- Carries the rotor of a stepper motor and drives a belt pulley.
- Datum: the mounting flange's face; positive into the motor.
- Pulley: 8 h7, out to -20.6, flat 15 mm long and 7.5 mm across.
- Two ball bearings, bore 8 mm, at 3.5 to 10.5 and 69.5 to 76.5; each inner ring needs a stop on its inward side, up to 12.5 mm diameter.
- Rotor cores: bore 10.5 H7, from 16 to 64, pushed on from the rear. The two outer cores are magnetised north and the two middle ones south, and no flux should short through the shaft.
- Encoder hub: bore 5 mm, stops at 88.55; its M3 set screw sits at 92.85.
- Loads: 1.5 N m; 52 N sideways at -17.6; about 195 N of magnetic pull at mid-rotor.
- Speed 3,000 rpm.
- 20,000 a year.

Stainless 303 is barely magnetic, so it does not short the north and south cores, and it turns freely. The shaft is turned from bar, its flats are milled, and the fits are ground in one setting so that they run true to each other. For this the shaft is held between centres, so each end has a 60° centre, 2.4 mm wide. With one in the rear end alone, a chuck would have to grip the output end, which then couldn't be ground in the same setting.

A 12 mm collar stops the front bearing on one side and the first core on the other. The cores press onto 10.53 mm, 0.008 to 0.034 mm tight. A 10.4 mm lead-in follows, whose end stops the rear bearing. The journals are 8.004 mm for a light press; the output end is 7.99 mm, so the front bearing slides over it.

Undercuts 0.15 mm deep let the wheel run out at the ground shoulders. The one at the front bearing's shoulder, 7.7 mm across, is the weakest section: 35 MPa of bending and 17 MPa of torsion make about 45 MPa.

At the rear a 4.99 mm stub takes the hub against a shoulder, with a flat for its set screw.

The part in build123d (millimetres):

```python
"""Shaft. The flange face is z = 0."""

import math
from build123d import *

BELL_L = 13
SHEET = 0.5
STATOR_SHEETS = 108  # the die gauges the strip and adds or drops a sheet, so the stack comes within 0.25
STACK_L = STATOR_SHEETS * SHEET
STACK_MID = BELL_L + STACK_L / 2
STACK_END = BELL_L + STACK_L
MOTOR_END = STACK_END + BELL_L
LEAD_IN = 0.3
BEARING_W = 7
CORE_SHEETS = 22
CORE_L = CORE_SHEETS * SHEET
MAGNET_L = 2
ROTOR_L = 4 * CORE_L + 2 * MAGNET_L
ROTOR_START = STACK_MID - ROTOR_L / 2
BEARING_SPAN = 59  # between the shaft's shoulders
FRONT_SHOULDER, REAR_SHOULDER = STACK_MID - BEARING_SPAN / 2, STACK_MID + BEARING_SPAN / 2
FRONT_BEARING, REAR_BEARING = FRONT_SHOULDER - BEARING_W, REAR_SHOULDER
SHAFT_D = 7.99  # 8 h7
SHAFT_OUT = 20.6
SHAFT_CHAMFER = 0.5
FLAT_L, FLAT_DEPTH = 15, 0.5
JOURNAL_D = 8.004  # 8 k5 in the bearings
COLLAR_D = 12  # stops the front bearing on one side and the cores on the other
CORE_SEAT_D, CORE_LEAD_D = 10.53, 10.4  # the press fit that takes the cores' torque, and its lead-in
UNDERCUT_W, UNDERCUT_DEPTH, SHOULDER_BREAK = 1, 0.15, 0.2  # at the ground shoulders
STUB_D, STUB_L, STUB_FLAT_L = 4.99, 8, 5.5
CENTRE_HOLE = 2.4  # 60 degrees, in both ends: the shaft is ground between centres
READER_SEAT = 6.4  # from the motor's rear end to the seat of the encoder's optical reader
READER_SLOT_AT = 2.9
READER_GAP = 0.35
DISC_T = 0.5
DISC_BACK = READER_SEAT + READER_SLOT_AT + READER_GAP + DISC_T
HUB_BORE = 5
HUB_SPIGOT_L = 1.6
STUB_START = MOTOR_END + DISC_BACK - HUB_SPIGOT_L  # the hub stops on this shoulder, which sets the disc's gap
SHAFT_END = STUB_START + STUB_L


def slope(degrees):
    return math.tan(math.radians(degrees))


def section(points):
    """A half section, as (radius, z), to revolve about Z."""
    with BuildSketch(Plane.XZ) as outline:
        Polygon(*points, align=None)
    return outline.sketch


CORE_SEAT_END = ROTOR_START + ROTOR_L + 0.5
UNDERCUTS = [(JOURNAL_D, FRONT_SHOULDER - UNDERCUT_W), (CORE_SEAT_D, ROTOR_START), (JOURNAL_D, REAR_SHOULDER)]  # the diameter that each is cut in, and its start


def shaft_lengths():
    """The three ground lengths before the stub, each as (radius, z): output end, core seat and rear journal."""
    r, journal, seat, lead = SHAFT_D / 2, JOURNAL_D / 2, CORE_SEAT_D / 2, CORE_LEAD_D / 2
    return ([(r, SHAFT_CHAMFER - SHAFT_OUT), (r, FRONT_BEARING - 1.5), (journal, FRONT_BEARING - 0.5), (journal, FRONT_SHOULDER)],
            [(seat, ROTOR_START), (seat, CORE_SEAT_END), (lead, CORE_SEAT_END + 1.5), (lead, REAR_SHOULDER - SHOULDER_BREAK)],
            [(journal, REAR_SHOULDER), (journal, REAR_BEARING + BEARING_W + 0.5), (r, REAR_BEARING + BEARING_W + 1.5), (r, STUB_START - LEAD_IN)])


r, stub, collar = SHAFT_D / 2, STUB_D / 2, COLLAR_D / 2
output, seat, rear = shaft_lengths()
with BuildPart() as shaft:
    revolve(section([(0, CENTRE_HOLE / 2 / slope(30) - SHAFT_OUT), (CENTRE_HOLE / 2, -SHAFT_OUT), (r - SHAFT_CHAMFER, -SHAFT_OUT), *output,
                     (collar - LEAD_IN, FRONT_SHOULDER), (collar, FRONT_SHOULDER + LEAD_IN), (collar, ROTOR_START), *seat,
                     (CORE_LEAD_D / 2 - SHOULDER_BREAK, REAR_SHOULDER), *rear, (r - LEAD_IN, STUB_START),
                     (stub, STUB_START), (stub, SHAFT_END - LEAD_IN), (stub - LEAD_IN, SHAFT_END),
                     (CENTRE_HOLE / 2, SHAFT_END), (0, SHAFT_END - CENTRE_HOLE / 2 / slope(30))]), Axis.Z)
    for d, z in UNDERCUTS:
        with BuildSketch(Plane.XZ):
            with Locations((d / 2 - UNDERCUT_DEPTH, z)):
                Rectangle(2 * UNDERCUT_DEPTH, UNDERCUT_W, align=Align.MIN)
        revolve(axis=Axis.Z, mode=Mode.SUBTRACT)
    with Locations((0, r - FLAT_DEPTH, -SHAFT_OUT)):
        Box(SHAFT_D, 1, FLAT_L, align=(Align.CENTER, Align.MIN, Align.MIN), mode=Mode.SUBTRACT)
    with Locations((0, HUB_BORE / 2 - FLAT_DEPTH, SHAFT_END)):
        Box(SHAFT_D, 1, STUB_FLAT_L, align=(Align.CENTER, Align.MIN, Align.MAX), mode=Mode.SUBTRACT)

result = shaft.part
```
